Design the pole piece that lies on each end of a blow-out magnet and leads its field across the contact gap of a 440 V DC breaker, so that the arc is driven up into its chute. The magnet is 5 x 5 mm and 12.58 mm long, between housing walls 14.3 mm apart; measured up and forward from its lower rear corner, the contact gap spans 8.3 to 14 up and 16.3 to 20.3 forward, the chute starts 22.3 up, a 6.5 mm housing boss stands at (9.8, 5.5), and walls run 0.2 mm below and behind the corner. A ceramic shield, 22 mm up by 20.3 mm forward, covers the piece against the arc, a live coil pad begins at (18.2, 21.4) and needs at least 4.5 mm of air, and the yearly number is 2,000,000.

Soft steel carries the field from the magnet to the arc, so I blank this plate from DC01 and zinc plate it. It is flat, and the same piece fits either end of the magnet.

The walls leave (14.3 - 12.58) / 2 = 0.86 mm at each end. A thickness of 0.76 mm uses that and keeps 0.1 mm of play.

From the magnet's corner the plate reaches 19.8 mm up and 18 mm forward. That covers the rear 1.7 mm of the contact gap and most of the way to the chute, while the shield still overlaps the steel by 2.2 mm or more at both far edges.

The far corner is cut off by 5 mm. Left square, it would come within 21.4 - 18 = 3.4 mm of the coil pad; cut, it keeps 4.8 mm. A 6.7 mm hole clears the boss by 0.1 mm all round, and the outer corners are rounded to 0.6 mm.

The part in build123d (millimetres):

```python
"""Pole plate."""

from build123d import *

RIVETS = [(27.2, 40.5), (-27.2, 40.5), (14.4, 49.6), (23, -1), (-27.2, 23.3), (-7, 8.7)]
BOSS_D = 6.5
PLATE_T = 0.76
MAGNET_AT = Vector(-16.8, 3.2)
POLE_PLATE = (19.8, 18)
POLE_CORNER = 5


def discs(d, *centres, mode=Mode.ADD):
    with Locations(*centres):
        Circle(d / 2, mode=mode)


with BuildPart() as part:
    with BuildSketch() as flat:
        Rectangle(*POLE_PLATE, align=Align.MIN)
        chamfer(flat.vertices().group_by(Axis.X)[-1].sort_by(Axis.Y)[-1], POLE_CORNER)  # keeps its distance from the coil's pad
        fillet(flat.vertices(), 0.6)
        discs(BOSS_D + 0.2, Vector(RIVETS[-1]) - MAGNET_AT, mode=Mode.SUBTRACT)
    extrude(amount=PLATE_T / 2, both=True)

result = part.part
```
